- Compresses the spring of a pressure regulator when the operator turns a knob, and keeps the oil in.
- Datum: the spring's upper end at a length of 30 mm; z up. From there the screw travels 6 mm down and 4 mm up.
- Spring: 15 N/mm, 9 mm inside diameter, up to 150 N. It acts on a valve seat of 5 mm diameter.
- Bore: 14 mm, full of oil at tank pressure, ending at z = 9 mm. An 11 x 1.8 mm O-ring seals in it.
- Fixed cap: M10x1 thread from z = 14 to 35 mm. Its lower face is the upper stop.
- A nut, M10x1 and 8.4 mm high, sits at z = 41 mm and stops the downward travel on the cap.
- Above the nut, at z = 49.4 mm, starts a sleeve with a 7 mm bore and a 3 mm cross hole 5 mm up. It brings the knob's torque, 4 N m at the stops.
- The setting must hold by itself. 1,200 a year.

Spring follower, piston seal, adjusting thread and drive end lie on one axis, so they are made as one turned piece, 61.4 mm long. Free-cutting steel suits this much lathe work, and the spring's load is only 150 N.

- **Foot:** 13.92 mm in diameter and 10 mm high, with a 7.8 mm spigot that centres the spring. Its groove squeezes the O-ring by 0.4 mm. At the upper stop the ring's middle is still 2.3 mm inside the bore.
- **Upper stop:** the foot's top meets the cap after 4 mm. The spring is then at its free length, so the setting starts from no spring load.
- **Thread:** M10x1. One turn adds 15 N, or 7.6 bar on the 5 mm seat. So fine a pitch does not turn back under the spring. Foot and thread are cut in one chucking, so the foot runs true in its bore.
- **Drive end:** 6.96 mm in diameter and 9 mm long, with a 3 mm hole for a pin. At that hole 4 N m gives 95 MPa (over 42 mm³).

The model, in OpenSCAD:

```openscad
// Regulator screw. Its foot is the spring follower, whose O-ring stays 2 inside the bore at the outer stop.

$fn = 96;

M10F = [10, 1];  // diameter, pitch
REG_H = 92;
REG_BORE = 14;
FOLLOWER_H = 10;
FOLLOWER_RING_Z = 2.7;
FOLLOWER_GROOVE_R = 5.6;
REG_SPIGOT_R = 3.9;
REG_SPIGOT_H = 3;
REG_SPRING_Z = 40;
REG_SPRING_FITTED_LENGTH = 30;
REG_SCREW_Z = REG_SPRING_Z + REG_SPRING_FITTED_LENGTH;
REG_CAP_H = 13;
REG_IN = 6;
STOP_NUT_H = 8.4;
STOP_NUT_Z = REG_H + REG_CAP_H + REG_IN;
STEM_Z = STOP_NUT_Z + STOP_NUT_H;
SLEEVE_L = 19;
SLEEVE_BORE = 7;
STEM_PIN = 3;
STEM_PIN_Z = 5;
RING_HALF = 1.2;

SCREW_TOP = STEM_Z - REG_SCREW_Z;

r = REG_BORE / 2 - 0.04;
edge = 0.5;    // chamfer of the plain ends
relief = 2;    // thread relief, in pitches
thread_r = M10F[0] / 2;
root = thread_r - 0.75 * M10F[1];
sleeve_r = SLEEVE_BORE / 2 - 0.02;
end = SCREW_TOP + SLEEVE_L / 2 - 0.5;

module body() {
    rotate_extrude()
        polygon([
            // spigot in the spring
            [0, -REG_SPIGOT_H],
            [REG_SPIGOT_R - edge, -REG_SPIGOT_H],
            [REG_SPIGOT_R, -REG_SPIGOT_H + edge],
            [REG_SPIGOT_R, 0],
            // follower with its O-ring's groove
            [r, 0],
            [r, FOLLOWER_RING_Z - RING_HALF],
            [FOLLOWER_GROOVE_R, FOLLOWER_RING_Z - RING_HALF],
            [FOLLOWER_GROOVE_R, FOLLOWER_RING_Z + RING_HALF],
            [r, FOLLOWER_RING_Z + RING_HALF],
            [r, FOLLOWER_H],
            // male thread, from its relief to its chamfered end
            [root, FOLLOWER_H],
            [root, FOLLOWER_H + relief * M10F[1]],
            [thread_r, FOLLOWER_H + relief * M10F[1]],
            [thread_r, SCREW_TOP - (thread_r - root)],
            [root, SCREW_TOP],
            // the end that is pinned in the sleeve
            [sleeve_r, SCREW_TOP],
            [sleeve_r, end - edge],
            [sleeve_r - edge, end],
            [0, end]
        ]);
}

module stem_pin_hole() {
    translate([0, 0, SCREW_TOP + STEM_PIN_Z])
        rotate([0, 90, 0])
            cylinder(d = STEM_PIN, h = SLEEVE_BORE + 1, center = true);
}

difference() {
    body();
    stem_pin_hole();
}
```
